- One of three that hold a 0.9 kg diaphragm pump down on a flat tray.
- Datum: tray surface, under the pump's axis.
- Pump: a lying cylinder of 80 mm diameter, axis 52 mm up. It rests on foam: under each of the three lies a pad of 18 x 50 mm, 5 mm thick and squeezed to 3.5 mm.
- A 2 mm rubber strip, squeezed to 1.6 mm, lies between the pump's upper half and this part.
- The tray has M4 clearance holes 52.1 mm to each side of the axis.
- At the end position a hose port begins 11.9 mm along the pump from this part's middle.
- Load: the pump vibrates, and rough ground shakes it at up to 3 g, so 9 N upward for each. The squeezed foam pushes upward too, all the time.
- Splashes of spray liquid and rain.
- 30 a year.

Thirty pieces a year suit a bent strip, not a moulded clamp. It is cut from 1.5 mm 5052 sheet, 18 mm wide, which stays 2.9 mm clear of the hose port.

The bow has an inside radius of 41.6 mm: the pump's 40 plus the squeezed rubber. It covers the upper half of the cylinder. From the axis down, the legs run straight to the tray, so the strap can be lowered over the pump. Each foot is 15 mm long with a 4.5 mm hole, 9 mm out from the leg; that leaves room for a screw head beside the 1.5 mm bend.

Soft sponge squeezed by 30% presses with about 0.05 MPa, so the pad under each strap gives 45 N. With the 9 N of the shaking that makes 54 N, and each foot carries 27 N on a lever of 9.75 mm. That is 263 N·mm on a section of 18 x 1.5²/6 = 6.75 mm³, or 39 MPa, about a fifth of the 190 MPa at which 5052-H32 yields.

The feet are bent first and the bow is rolled after them. A powder coat protects the strap from the spray liquid.

The model, in CadQuery:

```python
"""Pump strap."""

import cadquery as cq

CLEAR = {2.5: 2.9, 3: 3.4, 4: 4.5, 5: 5.5}
STRAP = 1.5
STRAP_R = 1.5
PUMP_D = 80
PUMP_AXIS = 52
LINER_SQUEEZED = 1.6
PUMP_BOW = PUMP_D / 2 + LINER_SQUEEZED
STRAP_W = 18
STRAP_FOOT = 15
STRAP_HOLE = 9

outside = PUMP_BOW + STRAP
end = outside + STRAP_FOOT
bend = STRAP_R + STRAP  # outer radius of the bend at each foot

strap = (
    cq.Workplane("XZ")
    .moveTo(-end, 0)
    .lineTo(-PUMP_BOW - bend, 0)
    .tangentArcPoint((-PUMP_BOW, bend), relative=False)
    .lineTo(-PUMP_BOW, PUMP_AXIS)
    .threePointArc((0, PUMP_AXIS + PUMP_BOW), (PUMP_BOW, PUMP_AXIS))
    .lineTo(PUMP_BOW, bend)
    .tangentArcPoint((PUMP_BOW + bend, 0), relative=False)
    .lineTo(end, 0)
    .lineTo(end, STRAP)
    .lineTo(PUMP_BOW + bend, STRAP)
    .tangentArcPoint((outside, bend), relative=False)
    .lineTo(outside, PUMP_AXIS)
    .threePointArc((0, PUMP_AXIS + outside), (-outside, PUMP_AXIS))
    .lineTo(-outside, bend)
    .tangentArcPoint((-PUMP_BOW - bend, STRAP), relative=False)
    .lineTo(-end, STRAP)
    .close()
    .extrude(STRAP_W / 2, both=True)
)

holes = (
    cq.Workplane("XY")
    .pushPoints([(s * (outside + STRAP_HOLE), 0) for s in (-1, 1)])
    .circle(CLEAR[4] / 2)
    .extrude(STRAP)
)

result = strap.cut(holes)
```
